Inside a robot's neck, one servo pans the head and a second one tilts it; this part carries the second on the first. From the top of the pan servo's horn, on its axis, the tilt axis runs sideways at y = −8, z = 44, with y backward. The horn is 20.5 mm across and has four M2 threads 8 mm from its centre, at the front, back and sides. The tilt servo's rear flank is at y = 6.25, with two M2.5 threads at x = ±8, z = 34. A sleeve round the tilt servo and this part is held from behind by two M3 screws at x = 0, z = 20 and 30. The tilt drive reacts with up to 2 N m, and 60 parts are needed a year.

Horn and servo flank are two flat faces at right angles, so one angle of 4 mm 5052 sheet joins them. It is 28 mm wide, laser cut and bent once; the small holes are drilled.

The upright's front face lies at y = 6.25, flat against the servo. It would cover the horn's rear thread, so the foot uses only the front and side ones. The upright ends at z = 40, above the servo's screws.

The thickness also gives the sleeve's M3 screws 4 mm of thread, without nuts that nobody could hold inside the neck. At the row of servo holes, 22 mm of width remain: 2000 × 6 / (22 × 4²) = 34 MPa under the tilt drive's peak, far below the alloy's yield.

CAD program (build123d, mm):

```python
"""Neck post. An angle from the pan servo's horn up behind the tilt servo"""

from types import SimpleNamespace as Sizes
from build123d import *

CLEAR = {2: 2.4, 2.5: 2.9, 3: 3.4, 4: 4.5, 5: 5.5, 6: 6.6, 8: 9}  # clearance holes
SERVO = Sizes(wide=28.5, long=46.5, high=34, nose=11.25, horn=20.5, horn_t=2.5, horn_r=8, holes=(16, 24))  # bus servo
TILT_AT, POST_T = (0, -8, 44), 4
NECK_SCREW_Z = (20, 30)


def polar(radius, angles, z=0):
    return [Rot(Z=a) * Pos(radius, 0, z) for a in angles]


def bent_strip(corners, thick, plane):
    """The edge view of bent sheet from the corners of its middle line; the inside radius is one thickness."""
    normals = [(Vector(b) - Vector(a)).normalized().cross(Vector(0, 0, 1)) for a, b in zip(corners, corners[1:])]
    mitres = [(a + b) / (1 + a.dot(b)) * (thick / 2) for a, b in zip([normals[0], *normals], [*normals, normals[-1]])]
    right, left = ([Vector(c) + m * way for c, m in zip(corners, mitres)] for way in (1, -1))
    face = Face(Wire.make_polygon(right + left[::-1]))
    for k, (a, b) in enumerate(zip(normals, normals[1:]), 1):
        for spot, radius in zip((right[k], left[k]), (2 * thick, thick) if a.cross(b).Z > 0 else (thick, 2 * thick)):
            face = face.fillet_2d(radius, [face.vertices().sort_by_distance(spot)[0]])
    return plane * face


SERVO_SIDE_HOLES = [Pos(side * 8, 0, TILT_AT[2] - 10) for side in (1, -1)]
HORN_HOLES = polar(SERVO.horn_r, (0, 180, 270, 90))
POST_Y = TILT_AT[1] + SERVO.wide / 2  # the face of the neck post that carries the tilt servo


def post_line():
    return [(-15, POST_T / 2), (POST_Y + POST_T / 2, POST_T / 2), (POST_Y + POST_T / 2, TILT_AT[2] - 4)]


def neck_screws():
    return [Pos(0, POST_Y + POST_T, z) * Rot(X=-90) for z in NECK_SCREW_Z]


with BuildPart() as post:
    extrude(bent_strip(post_line(), POST_T, Plane.YZ), 14, both=True)
    with Locations(*HORN_HOLES[:3]):
        Hole(CLEAR[2] / 2, 5)
    with Locations(*(Pos(0, POST_Y) * spot * Rot(X=90) for spot in SERVO_SIDE_HOLES)):
        Hole(CLEAR[2.5] / 2, 5)
    with Locations(*neck_screws()):
        Hole(3 / 2, 5)

result = post.part
```
